Fingers must stay out of a motor slide on a microscope head. A tongue, 48 mm long and 66 high, travels 62 mm in an opening 110 mm long. The opening is 23 mm deep and open at the front, top and bottom. The frame round it is 65 mm high and 41 deep.

Datum: the frame's front face and the tongue's near end. The tongue has M3 threads in its top and bottom, 2 mm in front of the frame's face, at 10 and 38 mm along. The guard rides on the tongue and must close the gaps on both sides of it at every position. A hand may lean on it. Keep it within 70 mm of each end of the tongue. We need 200 a year.

As the tongue moves, the gap on either side grows to 62 mm. The guard therefore reaches 65 mm past both ends of the tongue, so it still laps the frame's end wall by 3 mm at full travel.

It is 178 mm long with 2.5 mm walls. Two plates lie above and below the frame, 66 mm apart, and reach 33 mm back over it, which covers the 23 mm opening. Two front webs join them, one on each side of the tongue, and stiffen them against a leaning hand. The middle stays open for the tongue. Clearance to the frame is 0.5 mm at the front, top and bottom.

A moulding tool does not pay at 200 a year, so I print it in PA12 powder and paint it. Four M3 screws, two above and two below, hold it to the tongue.

The part in CadQuery (millimetres):

```python
"""Slide guard. Rides on the tongue and laps both end walls of the frame over its whole travel, so that no finger gets between them.
The frame's front face lies at x = -29 and the tongue's near end at y = 202; x points to the front, and z = 0 is the tongue's middle"""

import cadquery as cq

CLEAR = {3: 3.4, 4: 4.5, 5: 5.5, 6: 6.6, 8: 9, 10: 11}  # ISO 273 clearance holes
TILT_LINK_X = (-70, -52)
TONGUE = ((202, 250), 33, 11)
SIDE_RANGE = (-2, 60)
SIDE_FACE = -29
GUARD_T, GUARD_GAP, GUARD_EDGE, GUARD_SCREWS = 2.5, 0.5, -20, [(-27, 212), (-27, 240)]

TONGUE_Y = TONGUE[0]

high, back, web = TONGUE[1], TILT_LINK_X[0] + 8, SIDE_FACE + GUARD_GAP
lap = SIDE_RANGE[1] - SIDE_RANGE[0] + 3

plate = (
    cq.Workplane("XY", origin=((back + GUARD_EDGE) / 2, sum(TONGUE_Y) / 2, high))
    .rect(GUARD_EDGE - back, TONGUE_Y[1] - TONGUE_Y[0] + 2 * lap)
    .extrude(GUARD_T)
    .edges("|Z")
    .fillet(4)
)
part = plate.union(plate.mirror("XY"))

for start in (TONGUE_Y[0] - lap, TONGUE_Y[1] + GUARD_GAP):
    part = part.union(
        cq.Workplane("XY", origin=(web, start, 0))
        .box(GUARD_T, lap - GUARD_GAP, 2 * high, centered=(False, False, True))
    )

screws = (
    cq.Workplane("XY")
    .pushPoints(GUARD_SCREWS)
    .circle(CLEAR[3] / 2)
    .extrude(high + GUARD_T, both=True)
)

result = part.cut(screws)
```
